Design the fixed axle for the front idler of a rubber track on an underwater crawler; we need 80 a year. Measure from the idler's middle. Two 6204 bearings (20 × 47 × 14) have their inner faces at ±22. Cassette seals 20 × 47 × 9 run from ±38 to ±47, which leaves 2 mm between bearing and seal. The legs of a welded fork stand 98.6 apart, and an M10 bolt comes through each leg on the axis. When a stone gets into the belt, the idler pushes back with 7.8 kN, shared by both bearings. The hub between the seals must be filled with oil after assembly, and only the outer leg's bolt hole can then be reached. It lives in silty water.

The axle stands still in water, so I turn it from bright 304 bar. A 26 mm collar, 44 long, sets the bearings apart, and a circlip groove uses the 2 mm outside each one. The seats are 20.01, a light press. At 98.3 long it leaves 0.3 of play between the welded legs.

Each end is tapped M10, 22 deep. From the outer end a 6 mm hole runs on to the middle, where a 4 mm cross hole opens into the hub: with the bolt out, a vacuum pump draws the air off there, since it has no other way out, and then oil is let in. A dry thread would leak, so the bolt goes back with a threadlocker that also seals.

The tapped holes reach under the bearings. Half of 7.8 kN acts 20 mm from the leg: 79 N m on a ring of 20 outside and 10 inside (736 mm³) is 107 MPa, about half of 304's yield.

The model, in OpenSCAD:

```openscad
// Idler axle.

$fn = 96;
eps = 0.01;

T8 = 7.94;
PITCH = 1.5;  // M10
FRAME_GAP = 116;
AXLE_D = 20;
WHEEL_BEARING_W = 14;
WHEEL_SEAL_W = 9;
// circlip DIN 471
CLIP_GROOVE = 19;
CLIP_GROOVE_W = 1.3;
CLIP_ROOM = 2;
OIL_WAY = 6;
CROSS_HOLE = 4;
// seats k5; end play between the welded plates
AXLE_COLLAR = 26;
AXLE_TAP = 22;
AXLE_PRESS = 0.01;
AXLE_PLAY = 0.3;
WHEEL_SEAT = WHEEL_BEARING_W + CLIP_ROOM + WHEEL_SEAL_W;
FORK_W = FRAME_GAP - 1.5;
IDLER_L = 94;
FORK_GAP = FORK_W - 2 * T8;

// A tapped hole down from z = 0, with its run-out and drill point.
module blind_thread(d, depth, pitch) {
    core = d - pitch;
    floor_z = depth + 2 * pitch;
    rotate_extrude()
        polygon([
            [0, eps], [0, -floor_z - 0.3 * core], [core / 2, -floor_z],
            [core / 2, -depth], [d / 2, -depth], [d / 2, eps]
        ]);
}

// A blind hole down along Z, with its drill point.
module drilled(d, start, end) {
    rotate_extrude()
        polygon([[0, start + eps], [0, end - 0.3 * d], [d / 2, end], [d / 2, start + eps]]);
}

length = FORK_GAP - AXLE_PLAY;
wheel = IDLER_L;

end = length / 2;
seat = wheel / 2 - WHEEL_SEAT;
d = AXLE_D + AXLE_PRESS;
clip = seat + WHEEL_BEARING_W;
chamfer = 1;

// Upper half of the profile, as [radius, z]
half = [
    [AXLE_COLLAR / 2, seat],
    [d / 2, seat],
    [d / 2, clip],
    [CLIP_GROOVE / 2, clip],
    [CLIP_GROOVE / 2, clip + CLIP_GROOVE_W],
    [d / 2, clip + CLIP_GROOVE_W],
    [d / 2, end - chamfer],
    [d / 2 - chamfer, end],
    [0, end]
];

difference() {
    rotate_extrude()
        polygon(concat(
            [for (i = [len(half) - 1 : -1 : 0]) [half[i][0], -half[i][1]]],
            half
        ));
    for (flip = [0, 180])
        rotate([flip, 0, 0])
            translate([0, 0, end])
                blind_thread(10, AXLE_TAP, PITCH);
    drilled(OIL_WAY, end, -CROSS_HOLE);
    rotate([0, 90, 0])
        cylinder(d = CROSS_HOLE, h = AXLE_COLLAR / 2 + eps);
}
```
